- Roof and mount of a small servo. Datum: middle of its base, y lengthwise, z up.
- Case below: 20.2 × 40.5 mm at most, ending at z 27; lip 18.6 × 38.9 outside, 0.7 × 0.7, left out in a 4.8 mm square round each screw.
- Four 2 mm screws rise at 15.4 × 35.2, tips at z 33.4.
- Output, y −10.2: bearing 6 × 10 × 2.5, underside z 36, 180 N sideways; 6 mm shaft, out through the roof. Lever above z 40.
- Stop pin, 2 mm, 6.3 off that axis, top z 35.5: halt it 90° either side of −y, 240 N.
- Bush, y 1.0: shank 3.63, flange 4.4 × 0.3, 1.8 long in all, lower face z 35.35, 150 N; 2 mm pin to z 37.4.
- Pin, 1.5 mm, y 10.45, top z 37.1, 60 N.
- Gears to clear: 17.5 across at the output to z 32.7; 15.4 at y 1.0 to z 35.15; at y 10.45, 15.7 to z 28.25, 11 to z 32.6, 4.7 to z 35.4.
- Mount dampers: 4.5 mm necks, nominally 49 × 10.
- Label: 15.8 × 10.4.
- 100,000 a year.

Three axes must keep their spacing under load, so one core forms the bearing seat and both pin holes. The part is moulded in PA6-GF30 and parts at z 27, under the tabs.

The seat is 9.97 mm for a 10 mm bearing, with a 0.3 mm lead-in, in a 12.4 mm boss. A 0.9 mm rib ties the three bosses together under the roof.

The stops take 240 N. Each is a block 4.3 mm long, joined to roof and side wall for stiffness, with a 2.1 mm cradle for the pin. The pin bears on about 1.85 × 2.3 mm, or 56 MPa. The blocks begin 5.3 mm from the axis, so the bearing passes between them.

The screws cut their thread in 1.8 mm holes, 7.6 mm deep. The tabs are 2.5 mm thick with 4.5 mm holes slotted to the ends, and a rib braces each against the end wall. A shallow recess takes the label.

CAD program (CadQuery, mm):

```python
"""Top cover."""

import math
import cadquery as cq

CASE_W, CASE_L, CASE_R = 20.2, 40.5, 0.3
DRAFT = 0.6
UPPER_SEAM = 27.0
SHOULDER, LEDGE_H, LEDGE_IN = 35.95, 0.2, 0.45
TURRET_D, DECK_W, DECK_TOP, DECK_DRAFT, BLEND_R = 19.8, 17.8, 38.0, 2, 3
PAD_FROM, PAD_TO, PAD_TOP = 1.5, 14.7, 38.5
BUMP_D, BUMP_Y, BUMP_BLEND = 5.2, 1.2, 0.3
ARC_D, ARC_Y, ARC_TOP, ARC_BLEND = 12.0, 10.8, 37.9, 1.5
BOSS_D, BOSS_TOP, STEP_D, STEP_TOP, SHAFT_HOLE = 13.2, 39.3, 11.3, 39.6, 6.3
EDGE_R = 0.2
LABEL_W = 15.8
LABEL_L = 10.4
LABEL_Y = 8.0
LABEL_MARGIN, LABEL_SEAT = 0.25, 38.2
TAB_W, TAB_SPAN, TAB_T, TAB_R, TAB_DRAFT = 20.0, 56.0, 2.5, 2.0, 1
MOUNT_X, MOUNT_Y, MOUNT_D, MOUNT_SLOT = 9.6, 49.0, 4.5, 2.4
GUSSET_T, GUSSET_H, GUSSET_END, GUSSET_R = 0.8, 1.9, 27.0, 0.3
EJECTOR_D, EJECTOR_H, EJECTOR_Y = 2.6, 0.3, 25.0
SCREW_X, SCREW_Y = 15.4, 35.2
SCREW_PILOT = 1.8
PILOT_DEPTH = 7.6
COLUMN_R = 2.0
WALL, TOP_WALL, INSIDE_R = 1.2, 1.1, 0.3
LIP_IN, LIP_T, LIP_H, LIP_PLAY = 0.8, 0.7, 0.7, 0.06
RIM = LIP_IN + LIP_T
RIB_T = 0.9
LEAD_IN = 0.3
GEAR_ROOM, OUTPUT_ROOM = 0.3, 0.2  # round the tips of the teeth; less at the output gear, to spare the screw bosses beside it
MESH_3 = (0.3, 13, 50, 0.4, 0.06)
MESH_4 = (0.4, 13, 43, 0.6, 0.06)
PRESSURE_ANGLE, PINION_SHARE = 20, 0.25  # the pinion's share of the backlash


def centres(mesh):
    module, pinion, wheel = mesh[:3]
    return module * (pinion + wheel) / 2


def infeed(module, thinning):
    """In modules: how much deeper the gaps are cut to thin the teeth, which gives the mate's tips more room too."""
    return thinning / (2 * module * math.tan(math.radians(PRESSURE_ANGLE)))


def wheel_of(mesh):
    module, _, teeth, shift, backlash = mesh
    return module, teeth, round(-shift - infeed(module, (1 - PINION_SHARE) * backlash), 3), round(module * (teeth + 2 - 2 * shift), 2)


WHEEL_3 = wheel_of(MESH_3)
OUTPUT_WHEEL = wheel_of(MESH_4)
OUTPUT_Y = -10.2
CENTRE_Y = OUTPUT_Y + centres(MESH_4)
FAR_Y = CENTRE_Y + centres(MESH_3)
CENTRE_PIN_D, FAR_PIN_D = 2.0, 1.5  # gear 3 bends the centre pin with 240 N at stall
PRESS = 0.03  # interference in plastic
END_PLAY, FLOAT = 0.05, 0.2  # under each gear, and over each stack: 0.25 at least, for the scatter of two mouldings
GEAR_1_Z = 25.45
PINION_1_L = 3.2
BELL_Z = 26.85
BELL_H = 5.75
BELL_WEB = 1.4
PINION_2_L = 4.2
PINION_3_L = 6.45
GEAR_2_Z = BELL_Z + BELL_H - BELL_WEB
GEAR_3_Z = GEAR_1_Z + PINION_1_L + END_PLAY
GEAR_3_TOP = GEAR_3_Z + PINION_3_L
CENTRE_PIN_Z, CENTRE_PIN_L, FAR_PIN_Z, FAR_PIN_L = 23.6, 13.8, 29.3, 7.8  # needle rollers to DIN 5402-3, never longer or thicker than this
PIN_END_ROOM = 0.3  # over the longest pin, for the scatter of two mouldings
FAR_PIN_SLIP = FAR_PIN_D + 0.03
BUSH_L = 1.8
BUSH_FLANGE_T = 0.3
BUSH_SEAT_D = 3.6
BUSH_BOSS_D, PIN_BOSS_D = 6.0, 4.2
UPPER_BUSH_Z = GEAR_3_TOP + FLOAT
BEARING_D = 10
BEARING_W = 2.5
UPPER_BEARING_Z = 36.0
BEARING_BOSS_D = 12.4
RELIEF_D = 8.8
RELIEF_H = 0.2
STOP_RADIUS = 6.3
STOP_PIN_D = 2
POST_FROM, POST_FACE, POST_L, POST_Z = BEARING_D / 2 + LEAD_IN, 0.5, 4.3, 33.2  # the stops stand clear of the upper seat's lead-in
POST_CORE_D, POST_CORE_X, POST_CORE_Y, POST_CORE_H = 1.4, 7.7, 3.2, 2.6


def level(z, y=0.0):
    return cq.Workplane("XY", origin=(0, y, z))


def lean(height):
    """What a drafted wall loses over a height."""
    return height * math.tan(math.radians(DRAFT))


def rounded(width, length, radius):
    return cq.Sketch().rect(width, length).vertices().fillet(radius)


def round_topped(plan, height, angle, edge=EDGE_R):
    """A drafted plan with its upper edge rounded."""
    return plan.extrude(height, taper=angle).faces(">Z").edges().fillet(edge)


def hollow(plan, height):
    """The room that a core leaves, with a round where its walls meet its floor."""
    return round_topped(plan, height, DRAFT, INSIDE_R)


def room(width, length, column=COLUMN_R):
    """The plan of the inside, between the walls and the four screw columns."""
    reach = 12
    return (
        cq.Sketch()
        .rect(width, length)
        .rarray(SCREW_X + reach - 2 * column, SCREW_Y + reach - 2 * column, 2, 2)
        .rect(reach, reach, mode="s")
        .reset()
        .vertices("not(<X or >X or <Y or >Y)")
        .fillet(column)
        .reset()
        .vertices("<X or >X or <Y or >Y")
        .fillet(2 * INSIDE_R)
        .reset()
    )


def lips(height, play=0.0):
    """The locating lips along the four sides; with play, the rebates that take them."""
    side = 2 * (COLUMN_R + 0.4 - play)
    corners = level(UPPER_SEAM).rarray(SCREW_X, SCREW_Y, 2, 2).rect(side, side).extrude(height)
    return (
        level(UPPER_SEAM)
        .rect(CASE_W - 2 * (LIP_IN - play), CASE_L - 2 * (LIP_IN - play))
        .rect(CASE_W - 2 * (RIM + play), CASE_L - 2 * (RIM + play))
        .extrude(height)
        .cut(corners)
    )


def deck_plan(foot, inset=0.0):
    """The turret and the deck that runs from it to the label pad."""
    side, end, radius = DECK_W / 2 - inset, PAD_TO - OUTPUT_Y - inset, TURRET_D / 2 - inset
    # Centre of the blend, and where the blend touches the turret
    reach, x = TURRET_D / 2 + BLEND_R, DECK_W / 2 + BLEND_R
    y = math.sqrt(reach**2 - x**2)
    touch_x, touch_y = x * radius / reach, y * radius / reach
    return (
        level(foot, OUTPUT_Y)
        .moveTo(side, end)
        .lineTo(-side, end)
        .lineTo(-side, y)
        .tangentArcPoint((-touch_x, touch_y), relative=False)
        .tangentArcPoint((0, -radius), relative=False)
        .tangentArcPoint((touch_x, touch_y), relative=False)
        .tangentArcPoint((side, y), relative=False)
        .close()
    )


def arc_plan(foot):
    """The arc beyond the label pad, which runs out into the pad's end wall."""
    side, end = (DECK_W - WALL) / 2, PAD_TO - EDGE_R - ARC_Y
    # Centre of the blend, and where the blend touches the arc
    reach, y = ARC_D / 2 + ARC_BLEND, end + ARC_BLEND
    x = math.sqrt(reach**2 - y**2)
    touch_x, touch_y = x * ARC_D / 2 / reach, y * ARC_D / 2 / reach
    return (
        level(foot, ARC_Y)
        .moveTo(side, end - ARC_D)
        .lineTo(side, end)
        .lineTo(x, end)
        .tangentArcPoint((touch_x, touch_y), relative=False)
        .tangentArcPoint((-touch_x, touch_y), relative=False)
        .tangentArcPoint((-x, end), relative=False)
        .lineTo(-side, end)
        .lineTo(-side, end - ARC_D)
        .close()
    )


def drafted_hole(diameter, depth, lead_in=0.0):
    """The room of a core pin that enters at z = 0, upward."""
    mouth = [(diameter / 2 + lead_in, 0), (diameter / 2, lead_in)] if lead_in else [(diameter / 2, 0)]
    tip = diameter / 2 - (lean(depth) if depth > 3 else 0)
    return (
        cq.Workplane("XZ")
        .polyline([(0, 0), *mouth, (tip, depth), (0, depth)])
        .close()
        .revolve(360, (0, 0, 0), (0, 1, 0))
    )


def mounting_tabs():
    """Both tabs as one plate with a rounded upper edge, and their four keyhole slots."""
    plate = round_topped(level(UPPER_SEAM).placeSketch(rounded(TAB_W, TAB_SPAN, TAB_R)), TAB_T, TAB_DRAFT)
    heads = level(UPPER_SEAM).rarray(MOUNT_X, MOUNT_Y, 2, 2).circle(MOUNT_D / 2).extrude(TAB_T, taper=-TAB_DRAFT)
    slots = (
        level(UPPER_SEAM)
        .rarray(MOUNT_X, TAB_SPAN, 2, 2)
        .rect(MOUNT_SLOT, TAB_SPAN - MOUNT_Y)
        .extrude(TAB_T, taper=-TAB_DRAFT)
    )
    return plate.cut(heads).cut(slots)


def gusset():
    """The rib on a tab, with a rounded back; it runs on into the tab and the end wall."""
    tab_top, wall = UPPER_SEAM + TAB_T, CASE_L / 2 - 0.1
    slope, under = GUSSET_H / (GUSSET_END - wall), 0.5
    return (
        cq.Workplane("YZ")
        .polyline([
            (wall - under, tab_top - 2 * under),
            (GUSSET_END + under, tab_top - 2 * under),
            (GUSSET_END + under, tab_top - under * slope),
            (wall - under, tab_top + GUSSET_H + under * slope),
        ])
        .close()
        .extrude(GUSSET_T / 2, both=True)
        .faces(">Z")
        .edges("not |X")
        .fillet(GUSSET_R)
    )


ceiling, high_ceiling = SHOULDER - TOP_WALL, DECK_TOP - TOP_WALL
ledge = SHOULDER - LEDGE_H
cover = round_topped(
    level(UPPER_SEAM).placeSketch(rounded(CASE_W, CASE_L, CASE_R)), ledge - UPPER_SEAM, DRAFT, EDGE_R / 2
)
cover = cover.union(level(ledge).rect(CASE_W - 2 * LEDGE_IN, CASE_L - 2 * LEDGE_IN).extrude(LEDGE_H, taper=20))

# Turret, deck, label pad with its bump, and the arc beyond it
cover = cover.union(deck_plan(ledge).extrude(PAD_TOP - ledge, taper=DECK_DRAFT))
bump_r = BUMP_D / 2
blend_y = PAD_FROM - BUMP_BLEND - BUMP_Y
blend_x = math.sqrt((bump_r + BUMP_BLEND) ** 2 - blend_y**2)
touch = bump_r / (bump_r + BUMP_BLEND)
turret = (
    level(DECK_TOP)
    .moveTo(-CASE_L / 2, PAD_FROM)
    .lineTo(-blend_x, PAD_FROM)
    .tangentArcPoint((-blend_x * touch, BUMP_Y + blend_y * touch), relative=False)
    .tangentArcPoint((blend_x * touch, BUMP_Y + blend_y * touch), relative=False)
    .tangentArcPoint((blend_x, PAD_FROM), relative=False)
    .lineTo(CASE_L / 2, PAD_FROM)
    .lineTo(CASE_L / 2, PAD_FROM - CASE_L)
    .lineTo(-CASE_L / 2, PAD_FROM - CASE_L)
    .close()
    .extrude(PAD_TOP - DECK_TOP)
)
cover = cover.cut(turret)
cover = cover.faces(">Z").edges().fillet(EDGE_R)
cover = (
    cover.edges()
    .filter(lambda e: abs(e.Center().z - DECK_TOP) < 0.01 and e.BoundingBox().ymin < BUMP_Y - BUMP_D / 2 - 1)
    .fillet(EDGE_R)
)
cover = cover.union(round_topped(arc_plan(ledge), ARC_TOP - ledge, DECK_DRAFT))
cover = cover.cut(
    level(PAD_TOP, LABEL_Y)
    .placeSketch(rounded(LABEL_W + 2 * LABEL_MARGIN, LABEL_L + 2 * LABEL_MARGIN, LABEL_MARGIN))
    .extrude(LABEL_SEAT - PAD_TOP, taper=DECK_DRAFT)
)

# Stepped boss round the shaft
for diameter, foot, top, edge in ((BOSS_D, DECK_TOP, BOSS_TOP, EDGE_R), (STEP_D, BOSS_TOP, STEP_TOP, EDGE_R / 2)):
    cover = cover.union(round_topped(level(foot, OUTPUT_Y).circle(diameter / 2), top - foot, DECK_DRAFT, edge))

# Mounting tabs with keyhole slots, gussets and ejector marks
cover = cover.union(mounting_tabs())
cover = cover.union(gusset()).union(gusset().mirror("XZ"))
cover = cover.cut(
    level(UPPER_SEAM).pushPoints([(0, -EJECTOR_Y), (0, EJECTOR_Y)]).circle(EJECTOR_D / 2).extrude(EJECTOR_H)
)

skin = cover

# Gear room, with rebates for the lips
cover = cover.cut(
    hollow(level(UPPER_SEAM).placeSketch(room(CASE_W - 2 * TOP_WALL, CASE_L - 2 * TOP_WALL)), ceiling - UPPER_SEAM)
)
for y, radius, top in (
    (OUTPUT_Y, OUTPUT_WHEEL[3] / 2 + OUTPUT_ROOM, ceiling),
    (CENTRE_Y, WHEEL_3[3] / 2 + GEAR_ROOM, UPPER_BUSH_Z + GEAR_ROOM),
):
    cover = cover.cut(level(UPPER_SEAM, y).circle(radius).extrude(top - UPPER_SEAM, taper=DRAFT))
cover = cover.cut(hollow(deck_plan(ceiling, TOP_WALL), high_ceiling - ceiling))
cover = cover.cut(level(ceiling, ARC_Y).circle(ARC_D / 2 - TOP_WALL).extrude(ARC_TOP - SHOULDER, taper=DRAFT))
cover = cover.cut(lips(LIP_H + 0.1, LIP_PLAY))

# Two stop buttresses, tied to the roof and the side walls; each cradles the stop pin
posts = (
    level(high_ceiling, OUTPUT_Y + POST_FACE + POST_L / 2)
    .rarray(2 * POST_FROM + CASE_W / 2, 1, 2, 1)
    .rect(CASE_W / 2, POST_L)
    .extrude(POST_Z - high_ceiling, taper=DRAFT)
)
cover = cover.union(posts).intersect(skin)
for x, y, diameter, depth in (
    (STOP_RADIUS, 0, STOP_PIN_D + 0.1, high_ceiling - POST_Z),
    (POST_CORE_X, POST_CORE_Y, POST_CORE_D, POST_CORE_H),
):
    for side in (-1, 1):
        cover = cover.cut(drafted_hole(diameter, depth).translate((side * x, OUTPUT_Y + y, POST_Z)))

# Bosses for the bearing and both pins, and the rib between them
bush_seat, pin_seat = UPPER_BUSH_Z + BUSH_FLANGE_T, GEAR_2_Z + PINION_2_L + FLOAT
for y, diameter, end in (
    (OUTPUT_Y, BEARING_BOSS_D, UPPER_BEARING_Z),
    (CENTRE_Y, BUSH_BOSS_D, bush_seat),
    (FAR_Y, PIN_BOSS_D, pin_seat),
):
    cover = cover.union(level(high_ceiling, y).circle(diameter / 2).extrude(end - high_ceiling, taper=DECK_DRAFT))
cover = cover.union(
    level(high_ceiling, (OUTPUT_Y + FAR_Y) / 2)
    .rect(RIB_T, FAR_Y - OUTPUT_Y)
    .extrude(UPPER_BEARING_Z + 0.1 - high_ceiling)
)

# Seats and holes
cover = (
    cover.cut(drafted_hole(BEARING_D - PRESS, BEARING_W, LEAD_IN).translate((0, OUTPUT_Y, UPPER_BEARING_Z)))
    .cut(level(UPPER_BEARING_Z, OUTPUT_Y).circle(RELIEF_D / 2).extrude(BEARING_W + RELIEF_H))
    .cut(level(UPPER_BEARING_Z, OUTPUT_Y).circle(SHAFT_HOLE / 2).extrude(STEP_TOP - UPPER_BEARING_Z))
)
cover = cover.cut(
    drafted_hole(BUSH_SEAT_D, BUSH_L - BUSH_FLANGE_T, LEAD_IN / 2).translate((0, CENTRE_Y, bush_seat))
).cut(
    level(bush_seat, CENTRE_Y)
    .circle(CENTRE_PIN_D / 2 + 0.1)
    .extrude(CENTRE_PIN_Z + CENTRE_PIN_L + PIN_END_ROOM - bush_seat)
)
cover = cover.cut(
    drafted_hole(FAR_PIN_SLIP, FAR_PIN_Z + FAR_PIN_L + PIN_END_ROOM - pin_seat, LEAD_IN / 2)
    .translate((0, FAR_Y, pin_seat))
)
for x in (-SCREW_X / 2, SCREW_X / 2):
    for y in (-SCREW_Y / 2, SCREW_Y / 2):
        cover = cover.cut(drafted_hole(SCREW_PILOT, PILOT_DEPTH, LEAD_IN).translate((x, y, UPPER_SEAM)))

result = cover
```
